Inside a motorised switch this part holds a gear motor and one end of a countershaft at the right distance for their gears, 36 apart. Seen from the front, with the handle's axis as datum, the motor's 25 mm pilot sits at (-81.6, 0) with four M4 screws on a 35 circle; the shaft's bush, 10 outside, at (-45.6, 0), loaded with about 220 N; a 3 mm pin that stops the clutch turning at (-106.6, 0); and a 12 mm grommet at (-60, -44). It stands on M5-threaded pillars at (-108, ±45), (-30, -45) and (-21, 20), and carries M4 pillars at (-62, ±30) and (-104, -23) and M3 posts at (-99, ±36) and (-47, ±36). A gear 35 across turns on the datum axis, and a cover leaves 55 up and down and 121 to the left. We need 500 a year.

Everything here lies in one plane, so a flat plate will do: S235, 3 mm, lasered and zinc plated.

What matters is the distance between motor and countershaft, since it sets the backlash. A laser cut isn't true enough for that, so both seats, 25 and 10 mm, are reamed in one jig, and the pin's hole is drilled in it. With the bush's flange the shaft bears on 4 mm: 220 / (8 × 4) = 7 MPa, which suits sintered bronze.

The outline reaches 115 to the left and 53 up and down, inside the cover. On the right the plate narrows and has a round bay of 39 mm, which leaves 2 mm round the turning gear. This lets it reach the pillar at (-21, 20), close beside the gear.

Pillars and motor get clearance holes of 5.5 and 4.5. The light board posts screw straight into M3 threads in the plate, which saves four nuts.

CAD program (build123d, mm):

```python
"""Gear plate."""

import math
from build123d import *

FRAME_T = 3
GEAR_PLATE_HALF, GEAR_PLATE_BAY = [(-115, 53), (-22, 53), (-13, 30)], 39  # the bay clears a mitre gear
REAR_PILLARS = [(-108, 45), (-108, -45), (-30, -45)]
FRONT_PILLARS = [(-62, 30), (-62, -30), (-104, -23)]
SECTOR_MODULE = 1.25
SECTOR_TEETH = 56
COUNTER_TEETH = 17
WHEEL_MODULE = 1
WHEEL_TEETH = 50
PINION_TEETH = 22
COUNTER_X = -SECTOR_MODULE * (SECTOR_TEETH + COUNTER_TEETH) / 2
MOTOR_X = COUNTER_X - WHEEL_MODULE * (WHEEL_TEETH + PINION_TEETH) / 2
MOTOR_CIRCLE = 35
CLUTCH_PIN = (3, 30)
CLUTCH_PIN_R = 25
COUNTER_SEAT = 10
MOTOR_SEAT = 25
LEVER_PIVOT = (-21, 20)
MOTOR_BOARD_POSTS = [(x, y) for x in (-99, -47) for y in (-36, 36)]
GROMMET_AT = (-60, -44)
CUT = Mode.SUBTRACT


def boss(d, z0, z1, places=((0, 0),), mode=Mode.ADD):
    with Locations([(x, y, (z0 + z1) / 2) for x, y in places]):
        Cylinder(d / 2, abs(z1 - z0), mode=mode)


def drill(d, z0, z1, places=((0, 0),)):
    boss(d, z0, z1, places, CUT)


def polar(r, angle):
    return r * math.cos(math.radians(angle)), r * math.sin(math.radians(angle))


def outline(points):
    """A face through corners (x, y) or (x, y, radius)."""
    with BuildSketch(mode=Mode.PRIVATE) as face:
        corners = [p[:2] for p in points]
        clockwise = sum(a[0] * b[1] - a[1] * b[0] for a, b in zip(corners, corners[1:] + corners[:1])) < 0
        Polygon(corners[::-1] if clockwise else corners, align=None)
        for x, y, r in (p for p in points if len(p) > 2):
            fillet(face.vertices().sort_by_distance((x, y, 0))[0], r)
    return face.sketch


MOTOR_SCREWS = [(MOTOR_X + x, y) for x, y in (polar(MOTOR_CIRCLE / 2, 45 + 90 * k) for k in range(4))]

with BuildPart() as plate:
    extrude(outline([(x, -y, 4) for x, y in GEAR_PLATE_HALF] + [(x, y, 4) for x, y in reversed(GEAR_PLATE_HALF)]), FRAME_T)
    drill(GEAR_PLATE_BAY, 0, FRAME_T)
    drill(MOTOR_SEAT, 0, FRAME_T, [(MOTOR_X, 0)])
    drill(CLUTCH_PIN[0], 0, FRAME_T, [(MOTOR_X - CLUTCH_PIN_R, 0)])
    drill(12, 0, FRAME_T, [GROMMET_AT])
    drill(COUNTER_SEAT, 0, FRAME_T, [(COUNTER_X, 0)])
    drill(5.5, 0, FRAME_T, REAR_PILLARS + [LEVER_PIVOT])
    drill(4.5, 0, FRAME_T, FRONT_PILLARS + MOTOR_SCREWS)
    drill(3, 0, FRAME_T, MOTOR_BOARD_POSTS)  # tapped

result = plate.part
```
